Two plain bearings carry one gear shaft in a servo, so 2,400 are needed a year. Each sits in an 8.0 mm bore, 4 mm deep, in an aluminium housing, flush with the housing's face. A hardened, ground journal of 3.99 mm diameter and 3.8 mm length turns in it at up to 280 rpm, and a 5 mm shoulder on the shaft may rub on the exposed end. The heavier loaded bush takes about 470 N when the servo stalls and the shaft stands almost still. The gear chamber is greased and sealed.

Slow turning, grease and a hard journal suit a plain bush in phosphor bronze. Of the journal's 3.8 mm, the 0.1 mm gap at the shoulder, the bush's 0.2 mm bevel and the journal's own 0.3 mm end bevel carry nothing. That leaves 3.2 mm, so 470 N gives 470 / (4 × 3.2) = 37 MPa, and only at stall.

The outside is 8.03 mm, a 0.03 mm press in the housing. The aluminium round it is only about 2 mm thick at its thinnest and gives, so pressing closes the bore by just 0.007 to 0.01 mm. Made 4.03 mm, the bore ends near 4.02 mm, with about 0.03 mm of play on the journal. It needs no reaming after assembly.

The bush is turned from bar and reamed in the same holding, which keeps bore and outside concentric. The shape is the same from both ends, with 0.2 mm bevels on all four edges, so it can't be fitted the wrong way round.

CAD program (OpenSCAD, mm):

```openscad
// Bush.

$fn = 96;

SEAM_BREAK = 0.2;
BUSH_BORE = 4.03;
BUSH_D = 8;
BUSH_LENGTH = 4;
BUSH_PRESS = 0.03;  // 37 MPa at stall; pressing closes the bore by 0.007 to 0.01

// Ring with all four edges broken.
module sleeve(bore, outside, length, edge, z = 0) {
    a = bore / 2;
    b = outside / 2;
    top = z + length;
    rotate_extrude()
        polygon([
            [a + edge, z], [b - edge, z], [b, z + edge], [b, top - edge],
            [b - edge, top], [a + edge, top], [a, top - edge], [a, z + edge]
        ]);
}

sleeve(BUSH_BORE, BUSH_D + BUSH_PRESS, BUSH_LENGTH, SEAM_BREAK);
```
